Two inductive switches tell a lifting table's control that the bed is fully up or fully down. They watch a target on one of the lift shafts.

- The shaft is 50 mm in diameter, ground and plain. It makes half a turn per stroke at 14 rpm.
- The switches face the shaft from opposite sides. Their 40 × 40 mm faces stand 81 mm from its axis, centred 10 mm below it.
- They sense steel up to 15 mm away. Only the target may come that near.
- The bed hangs on 40 mm cranks, and its height should be within 3 mm while the target covers the middle of a switch's face.
- The angle is set at assembly and must then stay put.
- The part slides on from the shaft's end.
- 120 are made a year, for a dusty and sometimes damp place.

One lobe does both jobs, since the switches are half a turn apart. It reaches 76 mm from the axis and passes the switches at 5 mm, a third of their range, which leaves reserve for a target only 12 mm thick. The hub's radius is 40 mm, so it stays 41 mm from the faces and is never seen.

The lobe is 36 mm wide. Its edge lies asin(18 / 76) = 13.7° off its middle, and the middles of the switches' faces lie asin(10 / 76) = 7.6° below the axis. At the sum, 21.3°, a 40 mm crank has lost 2.7 mm of height.

The part is laser-cut from 12 mm S235, with a 50.3 mm bore that slides along the ground shaft. An M6 set screw, opposite the lobe, is tapped in from the rim through nearly 15 mm of hub. It locks the flag at any angle without a keyway. The 12 mm thickness leaves 3 mm beside that thread. Zinc plating protects it.

The part in CadQuery (millimetres):

```python
"""Switch flag."""

import math

import cadquery as cq

M6 = 6
FLAG_HUB = 80
FLAG_BORE = 50.3
FLAG_REACH = 76
FLAG_W = 36
FLAG_T = 12

tip_x = math.sqrt(FLAG_REACH**2 - (FLAG_W / 2) ** 2)

blade = (
    cq.Workplane("XY")
    .moveTo(0, -FLAG_W / 2)
    .lineTo(tip_x, -FLAG_W / 2)
    .threePointArc((FLAG_REACH, 0), (tip_x, FLAG_W / 2))
    .lineTo(0, FLAG_W / 2)
    .close()
    .extrude(FLAG_T)
)

flag = (
    cq.Workplane("XY")
    .circle(FLAG_HUB / 2)
    .extrude(FLAG_T)
    .union(blade)
    .edges("|Z")
    .fillet(FLAG_T / 3)
)
flag = flag.cut(cq.Workplane("XY").circle(FLAG_BORE / 2).extrude(FLAG_T))

# set screw
screw = cq.Workplane("YZ", origin=(0, 0, FLAG_T / 2)).circle(M6 / 2).extrude(-FLAG_HUB)

result = flag.cut(screw)
```
